This tube closes the top of a bicycle frame, between the seat tube and the head tube. Take as datum the point where its axis crosses the seat tube's axis. It runs level and forward from there, and crosses the head tube's axis 586 mm ahead. The seat tube is 28 mm outside and leans back at 73° to the horizontal; the head tube is 35 mm outside and leans back at 71°. Both are structural steel. The head tube has a 4 mm vent hole that opens into your end.

Hard front braking pulls the tube with about 3.6 kN; bumps push it with up to 2 kN. The bicycle lives outdoors. We need 30,000 a year.

The ends decide this part, since the load along it is modest. I use S355 tube, 28 mm outside with a 1.5 mm wall, which welds to its neighbours without trouble. Bare, it would rust outdoors, so the frame is painted once it is welded. Its section is 125 mm², so 3.6 kN gives 29 MPa. As a strut 586 mm long its buckling load is about 65 kN, and it yields at 44 kN; both are far above the 2 kN push.

At 28 mm it is exactly as wide as the seat tube. A larger tube would overhang the joint at both sides.

Each end is notched to the cylinder that it meets: 28 mm across at 73° behind, 35 mm at 71° in front. The weld then runs along a close gap all round. The tube is sawn and notched, with no bends or other holes, because the head tube's vent lets the air out.

CAD program (OpenSCAD, mm):

```openscad
// Top tube.

$fn = 96;

// A step in the bicycle's middle plane; 0 is ahead, 90 is up.
function polar(r, angle) = [r * cos(angle), 0, r * sin(angle)];

WHEEL_R = 350;
DROP = 60;
FRONT_CENTRE = 660;
SEAT_ANGLE = 73;
HEAD_ANGLE = 71;
RAKE = 70;
BRACKET = [0, 0, WHEEL_R - DROP];
FRONT = [FRONT_CENTRE, 0, WHEEL_R];
STEER = FRONT - polar(RAKE, 90 - HEAD_ANGLE);  // the point of the steering axis that is nearest to the front axle
HEAD_D = 35;
TOP_D = 28;
MAIN_WALL = 1.5;
TOP_Z = 825;
SEAT_D = 28;
TOP_REAR = BRACKET + polar((TOP_Z - BRACKET.z) / sin(SEAT_ANGLE), 180 - SEAT_ANGLE);
TOP_FRONT = STEER + polar((TOP_Z - STEER.z) / sin(HEAD_ANGLE), 180 - HEAD_ANGLE);
TOP_L = norm(TOP_FRONT - TOP_REAR);

// [point on the axis, angle of the axis, diameter]
TOP_MITRES = [
    [[0, 0, 0], 180 - SEAT_ANGLE, SEAT_D],
    [[TOP_L, 0, 0], 180 - HEAD_ANGLE, HEAD_D]
];

module bore(at, angle, d, depth) {
    translate(at)
        rotate([0, 90 - angle, 0])
            cylinder(d = d, h = depth, center = true);
}

difference() {
    rotate([90, 0, 90])
        linear_extrude(height = TOP_L)
            difference() {
                circle(d = TOP_D);
                circle(r = TOP_D / 2 - MAIN_WALL);
            }
    for (m = TOP_MITRES)
        bore(m[0], m[1], m[2], 100);
}
```
